The robot's nose has a long opening for its camera, closed from inside by a dark window sheet. Your part fills the opening in front of that sheet, so that no deep groove is left to collect dirt.

Datum is the nose's outer face and the opening's middle height. The opening is 71 mm high in a 3.3 mm wall. It crosses a front that is flat for 245 mm, follows the 115 mm radius corners, and ends 80 mm behind the front face. The window lies against the wall's inner face.

The camera has three 14 mm lenses, one central and one 30 mm to each side, 7.5 mm behind the datum. They see 60 degrees up and down. Two narrow beams pass 85 mm either side of the middle, about 8 mm below it. Nothing may cover these views. The part is wiped daily. 150 a year.

A strip of dark 2 mm polycarbonate, bonded to the window, fills most of the 3.3 mm depth and leaves a step of only 1.3 mm to wipe over. At the camera's port a second step, of 2 mm, leads down to the window. It is cut flat, then bent hot over a form. Its outer radius is 115 - 1.3 = 113.7 mm.

It is 70.4 mm high, 0.3 clear above and below. Each end wraps 71.5 degrees round the corner and stops about a millimetre before the opening does. Left open, this clearance would be a groove 2 mm deep, 0.3 mm wide along the edges and up to 1.1 mm at the ends, and a cloth can't clean that. So once the strip is bonded in, the groove is filled with neutral-cure silicone, of a grade approved for polycarbonate. It is pressed in with a spatula, drawn off flush with the strip's face, and left a day to cure.

The camera sets the port's height. The strip's outer face is 6.2 mm ahead of the lens, so at 60 degrees the view grows to 14 + 2 x 6.2 x 1.73 = 35.5 mm. I cut 37, which also clears the two beams. The port is 244 mm wide with round ends, so it stays within the flat front and bending doesn't distort it.

The part in OpenSCAD (millimetres):

```openscad
// Band. The nose points to -y, with its outer face at y = FRONT; z = 0 is the opening's middle height.

$fn = 360;

HALF = 240;
FRONT = -395;
NOSE_R = 115;
NOSE_SEAM = -137;
DRAFT = 1;  // degrees, on the nose's sides
NOSE_WALL = 3.3;
BAND_H = 71;
BAND_T = 2;
BAND_WRAP = 71.5;
PORT_W = 244;
PORT_H = 37;

// The centre of the nose's rounded corner at +x
CORNER_Y = FRONT + NOSE_R;
CORNER_X = HALF - (NOSE_SEAM - CORNER_Y) * tan(DRAFT) - NOSE_R / cos(DRAFT);

// The nose's front and its rounded corners from above.
module nose_plan(inset) {
    hull()
        for (side = [-1, 1])
            translate([side * CORNER_X, CORNER_Y])
                circle(NOSE_R - inset);
}

// A strip that follows the nose across its front and wrap degrees round each corner.
module nose_wrap(inset, thick, wrap) {
    far = CORNER_X + 200 * sin(wrap);
    out = CORNER_Y - 200 * cos(wrap);
    intersection() {
        difference() {
            nose_plan(inset);
            nose_plan(inset + thick);
        }
        polygon([
            [CORNER_X, CORNER_Y], [-CORNER_X, CORNER_Y],
            [-far, out], [-far, FRONT - 10],
            [far, FRONT - 10], [far, out]
        ]);
    }
}

module slot(width, height) {
    hull()
        for (side = [-1, 1])
            translate([side * (width - height) / 2, 0])
                circle(d = height);
}

difference() {
    // the gap all round is filled with silicone, which isn't drawn
    linear_extrude(BAND_H - 2 * 0.3, center = true)
        nose_wrap(NOSE_WALL - BAND_T, BAND_T, BAND_WRAP);
    rotate([90, 0, 0])
        linear_extrude(-FRONT)
            slot(PORT_W, PORT_H);
}
```
